- Finger grip for the bent handle of a ham clamp.
- It continues a stainless rod 8 mm in diameter. The rod's end face is the datum, and it has a 5 mm hole, 9 mm deep, on its axis.
- Used with greasy fingers, which push sideways with up to 60 N, at worst on the far end.
- It must not work loose or turn on the rod.
- As the clamp swings round, other parts pass nearby: stay within 30 mm of the rod's end and 14 mm in diameter.
- Salt, fat and frequent washing, close to the meat.
- 1,500 a year.

Greasy fingers need something that swells toward the end and has ribs. The grip starts flush with the 8 mm rod and grows to 11 mm over its 25 mm of length. Four grooves, 5 mm apart and 0.4 mm deep, are cut with a 1.5 mm radius, shallow and round enough to wash clean. The end has a 1 mm chamfer.

It is held by a pin 8 mm long, which leaves 1 mm at the bottom of the hole. The pin is 5.05 mm across and knurled, so it presses into the 5 mm hole and can't turn. With 60 N at the far end it bends under 1.5 Nm, about 120 MPa against 210 for 304 stainless.

Turning the swelling on a separate piece is simpler than on the end of a bent rod. Pin, taper and grooves come off the bar in one chucking, and the piece is then polished and passivated.

The part in FreeCAD (millimetres):

```python
"""Grip."""

import FreeCAD as App
import Part
from FreeCAD import Vector

EDGE = 0.5  # chamfer of turned edges
PRESS = 0.05  # oversize of pressed shanks, which are knurled too
RIB_PITCH, RIB_R, RIB_DEPTH, TIP_EDGE = 5, 1.5, 0.4, 1  # the grooves, and the chamfer of the far end
ROD_D = 8
GRIP_L, GRIP_END_D, GRIP_RIBS, GRIP_HOLE, GRIP_ROOT = 25, 11, 4, 5, 8  # turned apart and pressed into the rod
GRIP_PIN = GRIP_HOLE + PRESS


def ribs(count, start, end, d, end_d):
    """(r, z) of the grooves' centres on a grip that tapers from start to end."""
    stations = [end - RIB_PITCH * (i + 1) for i in range(count)]
    return [((d + (end_d - d) * (z - start) / (end - start)) / 2 + RIB_R - RIB_DEPTH, z) for z in stations]


GRIP_GROOVES = ribs(GRIP_RIBS, 0, GRIP_L - TIP_EDGE, ROD_D, GRIP_END_D)

grooves = [Part.makeTorus(r, RIB_R, Vector(0, 0, z), Vector(0, 0, 1)) for r, z in GRIP_GROOVES]

profile = Part.makePolygon([
    Vector(x, 0, z)
    for x, z in [
        (0, -GRIP_ROOT), (GRIP_PIN / 2 - EDGE, -GRIP_ROOT), (GRIP_PIN / 2, EDGE - GRIP_ROOT), (GRIP_PIN / 2, 0), (ROD_D / 2, 0),
        (GRIP_END_D / 2, GRIP_L - TIP_EDGE), (GRIP_END_D / 2 - TIP_EDGE, GRIP_L), (0, GRIP_L), (0, -GRIP_ROOT),
    ]
])
grip = Part.Face(profile).revolve(Vector(0, 0, 0), Vector(0, 0, 1), 360).cut(grooves)

result = grip
Part.show(result)
```
